Every digit of the hand turns about one knuckle pin, and that pin is your part. Datum: the middle of the joint, along the pin.

The fixed ear is 7 mm wide and has two bronze bushes of 3 mm bore, each 2.4 mm long, whose flanges stand 0.05 mm proud of its faces. The moving fork's far cheek begins at 3.6 mm. On the near side a steel crank plate with a 3 mm hole, screwed to the fork, lies from 3.7 to 5.6 mm, and the fork's cheek begins behind it. That cheek has a seat at 6.5 mm, with 4.5 mm of room across, and the outside of the digit is at 7.7 mm. In the far cheek a reamed 3 mm hole ends at a floor 4.8 mm from the middle, with an M2 thread beyond.

The pin stays fixed in the fork, which must not be squeezed onto the ear. It carries up to 700 N across its axis with the motor at its current limit, while turning slowly through 90°. It must also take a knock of 50 N on a straight fingertip, which puts about 2,100 N on it through the links and the locked drive. It must come out for repair with hand tools. Indoors. A year's need is 1,000.

If an ordinary screw were tightened here, it would pull the cheeks together and jam the joint. I use a shoulder screw instead: its plain shank is 11.3 mm long and stops on the floor of the far hole, so the fork keeps its width. The shank enters the far cheek by 1.2 mm, so the M2 end only holds and carries no shear.

The shank is 2.97 mm for a 3 mm bore. At 700 N it sees 51 MPa in double shear. From mid-bush, where I take the load, it is 1.85 mm to the middle of the far cheek's bearing and 2.3 mm to the middle of the crank plate, so bending is up to 350 × 2.3 / 2.57 = 313 MPa. The knock sets the steel: at 2,100 N bending is 1050 × 2.3 / 2.57 = 940 MPa.

303 turns cleanly and doesn't rust, but even hard-drawn it yields at about 690 MPa, 250 too little for the knock, and the pin would stay bent. So I make it of 17-4PH, hardened to condition H900, which yields at about 1,170 MPa, a quarter above the knock's stress, and doesn't rust indoors either. The pin is turned first and then aged for an hour at 480 °C, which takes less than 0.002 mm off the shank's diameter. The head is 4.2 mm across and 0.9 mm high, so it stays inside the digit's outline, and has a 0.8 mm slot. A relief behind the thread lets the shoulder seat flat.

CAD program (build123d, mm):

```python
"""Pivot, of 17-4PH in condition H900. z = 0 is under the head, 6.5 mm from the middle of the joint; the shank runs toward -z, into the far cheek."""

from build123d import *

UP = (Align.CENTER, Align.CENTER, Align.MIN)
DOWN = (Align.CENTER, Align.CENTER, Align.MAX)
TONGUE = 3.5  # half the width of the ear
FORK = TONGUE + 0.1  # from the middle of the joint to the fork's far cheek
LEAD_IN = 0.3
PIVOT_RUN = 2.97
PIVOT_PILOT = 1.2
PIVOT_HEAD, PIVOT_HEAD_HIGH, PIVOT_SEAT, PIVOT_END = 4.2, 0.9, 6.5, 2.5
PIVOT_SHANK = PIVOT_SEAT + FORK + PIVOT_PILOT
PIVOT_RELIEF, PIVOT_SLOT, PIVOT_NOSE = (1.45, 0.8), (0.8, 0.45), 0.15
M2 = (2, 0.4, 3.8, 1.3)
PIVOT_SCREW = (M2, PIVOT_RUN, PIVOT_HEAD, PIVOT_RELIEF)
shank = PIVOT_SHANK
end = PIVOT_END
size = PIVOT_SCREW

thread, diameter, head, (core, relief) = size
with BuildPart() as screw:
    Cylinder(head / 2, PIVOT_HEAD_HIGH, align=UP)
    chamfer(screw.edges().group_by(Axis.Z)[-1], 0.2)
    Cylinder(diameter / 2, shank, align=DOWN)
    chamfer(screw.edges().group_by(Axis.Z)[0], PIVOT_NOSE)
    with Locations((0, 0, -shank)):
        Cylinder(core / 2, relief, align=DOWN)
    with Locations((0, 0, -shank - relief)):
        Cylinder(thread[0] / 2, end - relief, align=DOWN)
    chamfer(screw.edges().group_by(Axis.Z)[0], LEAD_IN)
    with Locations((0, 0, PIVOT_HEAD_HIGH)):
        Box(2 * head, PIVOT_SLOT[0], 2 * PIVOT_SLOT[1], mode=Mode.SUBTRACT)

result = screw.part
```
